Backbone of a tilting lidar head, outdoors; 150 a year. Datum: pan axis at this part's underside; x toward the wall, z up.
- Yoke: cheeks' inner faces at y = ±81, underside of its top at z = 65. Tilt axis along y at z = 41; the lidar's end swings 50 degrees up and 55 down. M6 clamp screws there and 18.5 below, into nuts pressed in from inside: shank 8.76, 90-degree head 11.6.
- Lidar, below: 95 across, axis x = −170; four M4 on an 84 circle at 45 degrees; holes for 3 mm dowels at y = ±42.
- Lid, above: 160 across, centre x = −161; four M3 from below on radius 59, at 50, 140, 230 and 320 degrees.
- Stiffening tray, below: M4 at (27, ±67), (−33, ±67), (−54.7, ±65.1), (−92.2, ±58.5).
- Cable: 8 mm, at x = −13, in a grommet made for a 15 mm hole.
- Load: 150 N down at x = −245.

One bent sheet can be both the plate over the lidar and the two ears that tilt in the yoke, with no joint between them. It is 3 mm 5052-H32; the tray screwed below gives the depth against bending.

The ears' outer faces are 161.4 mm apart, 0.3 mm clear of each cheek until the screws close the gap. Their tops are rounded so they swing under the yoke's top. Relief slots, 4 mm wide, end the bends where the plate widens to 161 mm. The nose is round about the lidar's axis and covers the lid's edge.

Holes in the ears are drilled after bending, so both sides line up on one axis. They are 8.7 mm, a light press for the nuts, and countersunk inside to 12 mm. Two spare 6 mm holes lie on the same circle in each ear.

The dowel holes are reamed to 3 mm: the dowels are pressed in here, and the lidar only slips over them. Lid screws are countersunk from below. The ears' outer faces are blasted and kept free of powder for grip.

The model, in FreeCAD:

```python
"""Carrier plate."""

import FreeCAD as App
import Part
from FreeCAD import Vector
from math import asin, atan, cos, degrees, radians, sin, sqrt

SHEET_T, SHEET_R = 3, 4
TILT_Z = 132
YOKE_W = 168
SLOT_R = 18.5
SPARE_ANGLE = 60
CARRIER_Z, CARRIER_W, EAR_LENGTH, EAR_FOOT, EAR_TOP, EAR_R, RELIEF_W = 91, 161, 90, 8.5, 49.5, 37.5, 4
EAR_PLAY = 0.3  # a side, until the tilt screws draw cheek and ear together; there both are blasted and left bare
EAR_OUT = YOKE_W / 2 - SHEET_T - EAR_PLAY
FLUSH_NUT_D = 8.7
FLUSH_NUT_HEAD = 12
GROMMET_X = -13
GROMMET_HOLE = 15
SENSOR_X = -170
BEAM_W = 158
CREASE_X = -45
CREASE_ANGLE = 10
LIP_SCREW_IN, SIDE_SCREWS, WING_SCREWS = 12, (72, 12), (-12, -50)  # the tray's M4: in from the tray's side wall, and along that wall from the crease where it turns inward
LID_X = -161
LID_TURN = 5
LID_SCREW_R = 59
MOUNT_R = 42
CLEAR = {2: 2.4, 3: 3.4, 4: 4.5, 6: 6.6, 8: 9}
DOWEL_D = 3


def polar(r, angle):
    return r * cos(radians(angle)), r * sin(radians(angle))


def circle_of(r, count, first=0):
    return [polar(r, first + k * 360 / count) for k in range(count)]


def countersunk(d, depth):
    """A clearance hole, up from z = 0, for an ISO 10642 head."""
    head, hole = 1.12 * d, CLEAR[d] / 2
    return Part.makeCone(head, hole, head - hole).fuse(Part.makeCylinder(hole, depth))


def outline(*parts):
    """A face inside a closed run of lines (two points) and arcs (three points)."""
    edges = [Part.LineSegment(*p).toShape() if len(p) == 2 else Part.Arc(*p).toShape() for p in parts]
    return Part.Face(Part.Wire(edges))


def holes(places, d):
    return [Part.makeCylinder(d / 2, SHEET_T, Vector(x, y, 0)) for x, y in places]


BEND = SHEET_T + SHEET_R
SIDE = App.Placement(Vector(CREASE_X, BEAM_W / 2, 0), App.Rotation())
WING = SIDE * App.Placement(Vector(0, 0, 0), App.Rotation(Vector(0, 0, 1), CREASE_ANGLE))


def on_wall(face, along, inset):
    place = face.multVec(Vector(along, -inset, 0))
    return place.x, place.y


BEAM_SCREWS = [(x, side * y) for face, places in ((SIDE, SIDE_SCREWS), (WING, WING_SCREWS)) for x, y in [on_wall(face, along, LIP_SCREW_IN) for along in places] for side in (-1, 1)]
MOUNT_SCREWS = [(SENSOR_X + x, y) for x, y in circle_of(MOUNT_R, 4, 45)]
MOUNT_DOWELS = [(SENSOR_X + x, y) for x, y in circle_of(MOUNT_R, 2, 90)]
LID_SCREWS = [(LID_X + x, y) for x, y in circle_of(LID_SCREW_R, 4, 45 + LID_TURN)]
TILT_SCREWS = [(0, 0), (0, -SLOT_R)]
SPARE_HOLES = [polar(SLOT_R, side * SPARE_ANGLE - 90) for side in (1, -1)]
NUT_SINK = (FLUSH_NUT_HEAD - FLUSH_NUT_D) / 2
NUT_SEATS = [(Vector(x, side * (EAR_OUT - SHEET_T), TILT_Z - CARRIER_Z + z), Vector(0, side, 0)) for side in (-1, 1) for x, z in TILT_SCREWS]


def carrier_sheet():
    """The carrier: a plate with a round nose, and two round-topped ears that lie inside the yoke's cheeks."""
    x, y, pivot = EAR_LENGTH / 2, EAR_OUT - BEND, TILT_Z - CARRIER_Z
    w, r = CARRIER_W / 2, RELIEF_W / 2
    relief_x, relief_y = -x - r, y + 4 - 7 + r  # centre of the relief slot's round end

    a, b = Vector(x, -y, 0), Vector(x, y, 0)
    c, d = Vector(-x, y, 0), Vector(-x, relief_y, 0)
    e, f = Vector(relief_x - r, relief_y, 0), Vector(relief_x - r, w, 0)
    g, h = Vector(SENSOR_X, w, 0), Vector(SENSOR_X, -w, 0)
    i, j = Vector(relief_x - r, -w, 0), Vector(relief_x - r, -relief_y, 0)
    k, m = Vector(-x, -relief_y, 0), Vector(-x, -y, 0)
    plate = outline(
        (a, b), (b, c), (c, d),
        (d, Vector(relief_x, relief_y - r, 0), e),
        (e, f), (f, g),
        (g, Vector(SENSOR_X - w, 0, 0), h),
        (h, i), (i, j),
        (j, Vector(relief_x, r - relief_y, 0), k),
        (k, m), (m, a),
    ).extrude(Vector(0, 0, SHEET_T))
    plate = plate.cut(
        holes(MOUNT_SCREWS + BEAM_SCREWS, CLEAR[4])
        + holes(MOUNT_DOWELS, DOWEL_D)
        + holes([(GROMMET_X, 0)], GROMMET_HOLE)
    )

    q = sqrt(0.5)
    a, b = Vector(-x, y, 0), Vector(-x, y + BEND, BEND)
    c, d = Vector(-x, y + SHEET_R, BEND), Vector(-x, y, SHEET_T)
    bend = outline(
        (a, Vector(-x, y + BEND * q, BEND - BEND * q), b),
        (b, c),
        (c, Vector(-x, y + SHEET_R * q, BEND - SHEET_R * q), d),
        (d, a),
    ).extrude(Vector(EAR_LENGTH, 0, 0))

    foot, centre, inside = EAR_FOOT, EAR_TOP - EAR_R, EAR_OUT - SHEET_T
    touch = polar(EAR_R, degrees(atan((foot - centre) / x)) + 90 - degrees(asin(EAR_R / sqrt(x ** 2 + (foot - centre) ** 2))))
    a, b = Vector(-touch[0], inside, centre + touch[1]), Vector(-x, inside, foot)
    c, d = Vector(-x, inside, BEND), Vector(x, inside, BEND)
    e, f = Vector(x, inside, foot), Vector(touch[0], inside, centre + touch[1])
    ear = outline(
        (a, b), (b, c), (c, d), (d, e), (e, f),
        (f, Vector(0, inside, EAR_TOP), a),
    ).extrude(Vector(0, SHEET_T, 0))
    ear = ear.cut([
        Part.makeCylinder(size / 2, SHEET_T, Vector(px, inside, pivot + pz), Vector(0, 1, 0))
        for places, size in ((TILT_SCREWS, FLUSH_NUT_D), (SPARE_HOLES, 6))
        for px, pz in places
    ])

    flange = [bend, ear]
    flange += [s.mirror(Vector(0, 0, 0), Vector(0, 1, 0)) for s in flange]
    return plate.multiFuse(flange).removeSplitter()


carrier = carrier_sheet()
sinks = [countersunk(3, SHEET_T).translated(Vector(x, y, 0)) for x, y in LID_SCREWS]
sinks += [Part.makeCone(FLUSH_NUT_HEAD / 2, FLUSH_NUT_D / 2, NUT_SINK, place, way) for place, way in NUT_SEATS]
carrier = carrier.cut(sinks).removeSplitter()

result = carrier
Part.show(result)
```
